Inside a network plug, two flat shielded wire pairs, each 2.4 × 0.9 mm, run along a circuit card to their solder joints. They must lie flat on the card, centred 2.4 mm either side of its middle, so that handling doesn't strain the joints or crush the pairs and change their impedance. The card is 1 mm thick and has a 1.5 mm hole on its centre line at each holding point; nothing may stand out below it. Above it there is room 9.4 mm wide and 3.4 mm high. Each cable has four holding points, 400,000 a year, at 0 to 70 °C.

Holding without squeezing calls for a bridge with grooves of the pairs' own size, 2.4 × 0.9, with rounded upper corners. The card closes them from below, so the pairs can't be pressed flatter than they are.

PA6 insulates, and injection moulding suits 400,000 a year. The grooves open on the face that lies on the card, so the piece leaves a plain two-part mould with no undercut.

It is 8.8 wide, which leaves walls of about 0.8 outside the grooves and fits the 9.4 room. It is 1.9 high, with 1.0 over the pairs, and 3.6 long.

A single 1.3 peg enters the 1.5 hole and sets the position; the pairs themselves keep it from turning. The peg is 0.9 long, so it ends inside the card. Glue holds the piece down.

CAD program (CadQuery, mm):

```python
"""Pair former."""

import cadquery as cq

CORE_DRAFT = 2
CARD_T = 1
PAIR_W = 2.4
PAIR_H = 0.9
PAIR_X = 2.4
FORMER_W = 8.8
FORMER_L = 3.6
FORMER_H = 1.9
PEG_D = 1.3


def both(x, y=0):
    return [(-x, y), (x, y)]


plan = cq.Sketch().rect(FORMER_W, FORMER_L).vertices().fillet(0.6)
former = cq.Workplane("XY").placeSketch(plan).extrude(FORMER_H, taper=CORE_DRAFT)

pairs = (
    cq.Workplane("XY")
    .pushPoints(both(PAIR_X))
    .box(PAIR_W, 2 * FORMER_L, 2 * PAIR_H)
    .edges("|Y")
    .fillet(PAIR_H / 2)
)
peg = cq.Workplane("XY").circle(PEG_D / 2).extrude(-0.9 * CARD_T)

result = former.cut(pairs).union(peg)
```
